Please design the cover for the column end of a sewing machine's frame. The main shaft's last crank turns just inside a 34 mm bore there, and the fitter reaches the crank's screw through that bore. The cover keeps lint out and fingers off the crank, and comes off for service.

Take the bore's axis as datum. The frame's end face is machined flat and square to it. Four M4 tapped holes lie at 16 mm to each side and 16 mm above and below the axis. The crank's screw head turns 8.5 mm inside the end face. Keep within 30 mm of the axis, and leave nothing outside that catches a sleeve. There is no pressure and no oil bath behind it. We need 300 a year.

The cover carries no load, so a flat disc is enough. I laser-cut it from 2.66 mm DC01 sheet and paint it to match the frame.

The screws sit 22.6 mm from the axis. The countersinks for their M4 heads are 8.6 mm across, so they reach out to 26.9 mm. A 55 mm disc leaves 0.6 mm of metal outside them and stays inside the 30 mm limit. It also laps the face by 10.5 mm all round the bore, which is plenty to keep lint out without a gasket.

The countersinks are wider than the heads, which are 7.5 mm across. An M4 head to DIN 963 is up to 2.2 mm high and its cone takes only 1.75 mm of that, so in a 7.5 mm countersink its rim stands up to 0.45 mm proud, where it can catch a sleeve. At 8.6 mm across the countersinks are 2.05 mm deep in 2.66 mm sheet, and the heads lie at least 0.1 mm below the face. The inside stays flat, which leaves the full 8.5 mm to the turning screw head. The four holes form a square, so the disc fits in any of four positions.

CAD program (CadQuery, mm):

```python
"""End cover. x points outward from the frame's end face; the bore's axis lies at y = 0, z = SHAFT_Z."""

import cadquery as cq

COVER = 2.66  # stock plate
SHAFT_Z = 214
COUNTERSINK = 8.6  # wider than the 7.5 mm head, to sink its rim too
CLEARANCE = 4.5

result = (
    cq.Workplane("YZ", origin=(0, 0, SHAFT_Z))
    .circle(27.5)
    .extrude(COVER)
    .faces(">X")
    .workplane()
    .rarray(32, 32, 2, 2)
    .cskHole(CLEARANCE, COUNTERSINK, 90)
)
```
